- Drives the hollow input shaft of a robot's first-axis reducer.
- Datum: the shaft's end face, heights upward.
- The shaft has an 85.96 mm spigot, 6 mm high, and six M6 threads on a 101 mm circle.
- Mating pinion: 24 teeth, module 2.5, 20° pressure angle, 125 mm away, its teeth from height −2 to 27. Its teeth are thinned by 0.125 mm.
- A fixed cable sleeve, 70 mm across, runs through the middle.
- Room: 204 mm across, 33 mm high, screw heads included.
- Motor peak 80 N m at the pinion; up to 1100 rpm; runs in gear oil.
- The teeth can't be ground after hardening.
- Yearly need: 300.

The centre distance sets the teeth: 2 × 125 / 2.5 − 24 = 76. Over the tips the gear is 195 mm, which clears the 204 mm room.

It is turned from 16MnCr5, hobbed and case-hardened, and the bore is then ground true to the pitch circle. As the flanks can't be ground, each tooth is thinned by 0.125 mm. With the pinion this makes 0.25 mm of backlash, room for distortion in hardening.

The face is 25 mm wide, inside the pinion's 29 mm, so small height errors cost no contact. The peak tooth force is 80 / 0.030 = 2.7 kN, about 100 MPa at the tooth root. With M6 heads on top, the gear stands 31 mm high in 33.

The 86 mm bore centres on the spigot and lets the sleeve through. Six plain holes take the screws, which clamp the gear without a key.

CAD program (build123d, mm):

```python
"""Centre gear."""

import math
from typing import NamedTuple
from build123d import *

STOCK = 3  # on cast faces that are machined
LEAD_IN = 0.8
PIN_PLAY, PIN_SLOT = 0.03, 2  # of a dowel across its slot, and along it
PITCH = {3: 0.5, 4: 0.7, 5: 0.8, 6: 1, 8: 1.25, 10: 1.5, 12: 1.75, 16: 2}
CLEAR = {3: 3.4, 4: 4.5, 5: 5.5, 6: 6.6, 8: 9, 10: 11, 12: 13.5, 16: 17.5}
DOWN = (Align.CENTER, Align.CENTER, Align.MAX)


def level(z, x=0, y=0):
    return Plane((x, y, z))


def polar(r, angle, centre=(0, 0)):
    return centre[0] + r * math.cos(math.radians(angle)), centre[1] + r * math.sin(math.radians(angle))


def ring_of(r, count, start=0, centre=(0, 0)):
    return [polar(r, start + 360 * k / count, centre) for k in range(count)]


def corners(a, b):
    return [(a, b), (-a, b), (-a, -b), (a, -b)]


def outline(plane, points):
    """A sketch of straight lines through (u, v); a third number rounds that corner."""
    with BuildSketch(mode=Mode.PRIVATE) as sketch:
        with BuildLine():
            Polyline(*[p[:2] for p in points], close=True)
        make_face()
        for u, v, *radius in points:
            if radius:
                fillet(sketch.vertices().sort_by_distance((u, v, 0))[0], radius[0])
    face = sketch.sketch.face()
    return plane * (face if face.normal_at().Z > 0 else -face)


def half_section(plane, points):
    """The sketch of a round body's half section, (r, height) about the plane's normal."""
    return outline(Plane(plane.origin, plane.x_dir, -plane.y_dir), points)


def place(plane, spot=(0, 0), height=0, side=1):
    return Location(Plane(plane.from_local_coords((*spot, height)), plane.x_dir, plane.z_dir * side))


class Holes(NamedTuple):
    """Holes that enter `face` at `spots`, from the side of its normal (side 1) or from behind (-1). Threads are plain."""
    face: Plane
    spots: list
    d: float
    depth: float
    kind: str = "drill"  # drill, tap or ream
    sink: tuple = (0, 0)  # counterbore: diameter, depth
    side: int = 1
    through: bool = False
    fine: float = 0  # pitch, if it isn't the coarse one
    point: bool = False  # the drill's point is drawn

    def places(self, height=0):
        return [place(self.face, spot, height * self.side, self.side) for spot in self.spots]

    def heads(self):
        return self.places(-self.sink[1])

    def threads(self):
        return [{"male": False, "d": self.d, "pitch": self.fine or PITCH[self.d], "from": list(a.position), "to": list(b.position)}
                for a, b in zip(self.places(), self.places(-self.depth))]


class Pad(NamedTuple):
    """A flat machined face: all within the rectangle, and up to `high` above `face`, is milled away."""
    face: Plane
    width: float
    height: float
    high: float
    side: int = 1
    r: float = 0  # in its corners, where they lie in metal

    def places(self):
        return [place(self.face, side=self.side)]


class PinSlot(NamedTuple):
    """For a dowel that only clocks a piece: close on its flanks, and free along the line from the `centre` that locates the piece."""
    face: Plane
    spot: tuple
    centre: tuple
    d: float
    depth: float
    side: int = 1

    def places(self):
        along = self.face.from_local_coords(self.spot) - self.face.from_local_coords(self.centre)
        return [Location(Plane(self.face.from_local_coords(self.spot), along, self.face.z_dir * self.side))]


def machine(*features):
    for f in features:
        if isinstance(f, PinSlot):
            with BuildSketch(Plane(f.places()[0]), mode=Mode.PRIVATE) as slot:
                SlotCenterToCenter(PIN_SLOT, f.d + PIN_PLAY)
            extrude(slot.sketch, -f.depth, mode=Mode.SUBTRACT)
        elif isinstance(f, Holes):
            with Locations(*f.places(STOCK)):
                Cylinder(f.d / 2, f.depth + STOCK * (2 if f.through else 1), align=DOWN, mode=Mode.SUBTRACT)
                if f.sink[0]:
                    Cylinder(f.sink[0] / 2, f.sink[1] + STOCK, align=DOWN, mode=Mode.SUBTRACT)
            if f.point:
                with Locations(*f.places(-f.depth)):
                    Cone(0, f.d / 2, 0.3 * f.d, align=DOWN, mode=Mode.SUBTRACT)
        elif isinstance(f, Pad):
            extrude(outline(Plane(f.places()[0]), [(*corner, f.r) if f.r else corner for corner in corners(f.width / 2, f.height / 2)]), f.high,
                    mode=Mode.SUBTRACT)
        else:
            r, inner = f.d / 2, f.island / 2
            if f.mouth and f.island:
                rim = [(r, f.high), (inner - LEAD_IN - f.high + f.mouth, f.high), (inner, f.mouth - LEAD_IN)]
            elif f.mouth:
                rim = [(r, f.mouth - LEAD_IN), (r + LEAD_IN, f.mouth), (0, f.mouth)]
            else:
                rim = [(r, f.high), (inner, f.high)]
            tool = Solid.revolve(half_section(Plane.XY, [(inner, 0), (r, 0), *rim]), 360, Axis.Z)
            with Locations(*f.places()):
                add(tool, mode=Mode.SUBTRACT)


MODULE_1 = 2.5
GEAR_1_TEETH = 76
PRESSURE_ANGLE = math.radians(20)
BACKLASH = 0.05  # in modules, off each gear's teeth: a mesh has 0.1, which leaves room for the quench, as the flanks are not ground after it


def half_tooth(module, teeth, r, backlash):
    """Half the angle that an involute tooth fills at radius r."""
    pitch = module * teeth / 2
    involute = lambda a: math.tan(a) - a
    return (math.pi * module / 2 - backlash) / (2 * pitch) + involute(PRESSURE_ANGLE) - involute(math.acos(min(pitch * math.cos(PRESSURE_ANGLE) / r, 1)))


def toothed(plane, module, teeth):
    """The sketch of a spur gear, with a tooth on +u."""
    pitch = module * teeth / 2
    radii = pitch - 1.25 * module, pitch, pitch + module
    flank = lambda k, side: [polar(r, 360 * k / teeth + side * math.degrees(half_tooth(module, teeth, r, BACKLASH * module))) for r in radii]
    edges = []
    for k in range(teeth):
        up, down = flank(k, -1), flank(k, 1)[::-1]
        edges += [Edge.make_three_point_arc(*up), Edge.make_line(up[-1], down[0]), Edge.make_three_point_arc(*down),
                  Edge.make_line(down[-1], flank(k + 1, -1)[0])]
    return plane * Face(Wire(edges))


def tip_r(module, teeth):
    return module * (teeth / 2 + 1)


def cut_teeth(module, teeth, z0, z1):
    gaps = level(z0) * Face(Wire.make_circle(tip_r(module, teeth) + 2)) - toothed(level(z0), module, teeth)
    extrude(gaps, z1 - z0, dir=(0, 0, 1), mode=Mode.SUBTRACT)


class Round(NamedTuple):
    """A turned piece: its outside and its bore as (r, z), z rising."""
    outside: list
    inside: list = ()

    def section(self):
        inside = self.inside or [(0, self.outside[0][1]), (0, self.outside[-1][1])]
        return half_section(Plane.XY, [*self.outside, *inside[::-1]])


def steps(*rows, edge=0.5, hollow=False):
    """A stepped outside, or bore, from rows (diameter, z from, z to), chamfered at both ends."""
    points = [p for d, z0, z1 in rows for p in ((d / 2, z0), (d / 2, z1))]
    (r0, z0), (r1, z1), out = points[0], points[-1], edge if hollow else -edge
    return [(r0 + out, z0), (r0, z0 + edge), *points[1:-1], (r1, z1 - edge), (r1 + out, z1)]


def bored(*rows, edge=0.5):
    return steps(*rows, edge=edge, hollow=True)


GEAR_1_W = 25
INPUT_1_PILOT = 86
GEAR_1 = Round(steps((2 * tip_r(MODULE_1, GEAR_1_TEETH), 0, GEAR_1_W)), bored((INPUT_1_PILOT, 0, GEAR_1_W)))
GEAR_1_SCREWS = Holes(level(GEAR_1_W), ring_of(50.5, 6), CLEAR[6], GEAR_1_W, through=True)

with BuildPart() as gear:
    revolve(GEAR_1.section(), Axis.Z)
    cut_teeth(MODULE_1, GEAR_1_TEETH, 0, GEAR_1_W)
    machine(GEAR_1_SCREWS)

result = gear.part
```
